- One of two equal, opposed jaws of a robot's gripper. It must hold a 100 mm pipe and also pinch thin things at the tips.
- Datum: the jaw's pivot, 14 mm off the tool's axis; "ahead" is along that axis.
- Pivot: a bronze bush, 9.04 mm outside, pressed in. The fork round it is 20.4 mm wide and ends 9 mm ahead.
- Drive: two 3 mm links, one on each side, inside the fork, on a 5 mm pin. The pin sits 26 mm from the pivot, 100 degrees from straight ahead when shut.
- Swing: 39 degrees.
- Pads: rubber, 3 mm thick and 32 mm wide; two are 45 mm long, one 18 mm. They are bonded on.
- Load: 18 N·m about the pivot, 23 at the motor's limit.
- Outdoors; 80 a year.

A pipe stays put when each jaw touches it twice. The face therefore forms a hollow of two 50 mm flanks, each 30 degrees to the tool's axis, with a flat 18 mm tip beyond. A 100 mm pipe sits in both hollows at about 24 degrees of opening, clear of the fork. The tip's face stands 3 mm off the axis when shut, so the pads meet on it.

The pads need 32 mm of width but the load does not. The face is a band up to 4 mm thick, backed by a 6 mm web. Pinching at the tips puts at most 10 N·m on the web at the hollow, where it is over 14 mm deep: some 50 MPa, low for 6061.

At the pivot the jaw is 12 mm thick, which leaves room for a link on each side in the fork. It is milled from solid, with a 9 mm bore for the bush and 5.1 mm for the link pin.

The part in CadQuery (millimetres):

```python
"""Jaw. Drawn shut, about its pivot. The hook closes behind a pipe of up to 118; the tips meet on the tool's axis."""

import math
import cadquery as cq

JAW_PIVOT = (66, 14)
JAW_LEVER = 26
JAW_L = 134
JAW_T = 12
JAW_SHUT = 100
JAW_W, JAW_WEB, JAW_FLANK, JAW_TIP, JAW_HOOK, PAD_T = 32, 6, 50, 18, 30, 3


def polar(radius, angle, centre=(0, 0)):
    return centre[0] + radius * math.cos(math.radians(angle)), centre[1] + radius * math.sin(math.radians(angle))


def slab(width, *corners):
    """A plate across X through (y, z) corners; a third number rounds that corner."""
    body = cq.Workplane("YZ", origin=(-width / 2, 0, 0)).polyline([c[:2] for c in corners]).close().extrude(width)
    for y, z, *radius in corners:
        if radius and radius[0]:
            body = body.edges(cq.selectors.NearestToPointSelector((0, y, z))).fillet(radius[0])
    return body


def jaw_face():
    """Heel, hollow, crest and tip of the face that carries the pads."""
    tip = (JAW_L, PAD_T - JAW_PIVOT[1])
    crest = polar(JAW_TIP, 180, tip)
    hollow = polar(JAW_FLANK, 180 - JAW_HOOK, crest)
    return polar(JAW_FLANK, 180 + JAW_HOOK, hollow), hollow, crest, tip


heel, hollow, crest, tip = jaw_face()
face, lever = [(*heel, 0), (*hollow, 7), (*crest, 0), (*tip, 0)], polar(JAW_LEVER, JAW_SHUT)
back = [(y, z + 4, r) for (y, z, _), r in zip(face, (0, 10, 12, 0))]

web = slab(
    JAW_WEB,
    (-10, heel[1], 8),
    *face,
    (JAW_L, tip[1] + 9, 3),
    (hollow[0] + 2, hollow[1] + 15, 20),
    (lever[0] - 8, lever[1] + 8, 7),
)
flange = slab(JAW_W, *face, *back[::-1])

# the lever's sides lie tangent to its two round ends
spread = math.degrees(math.acos((9 - 6) / JAW_LEVER))
arm = (
    cq.Workplane("YZ", origin=(-JAW_T / 2, 0, 0))
    .moveTo(*polar(9, JAW_SHUT - spread))
    .lineTo(*polar(6, JAW_SHUT - spread, lever))
    .threePointArc(polar(6, JAW_SHUT, lever), polar(6, JAW_SHUT + spread, lever))
    .lineTo(*polar(9, JAW_SHUT + spread))
    .threePointArc(polar(9, JAW_SHUT + 180), polar(9, JAW_SHUT - spread))
    .close()
    .extrude(JAW_T)
)

result = (
    web.union(flange)
    .union(arm)
    .copyWorkplane(cq.Workplane("YZ", origin=(JAW_T / 2, 0, 0)))
    .pushPoints([(0, 0)])
    .hole(9, JAW_T)
    .pushPoints([lever])
    .hole(5.1, JAW_T)
)
```
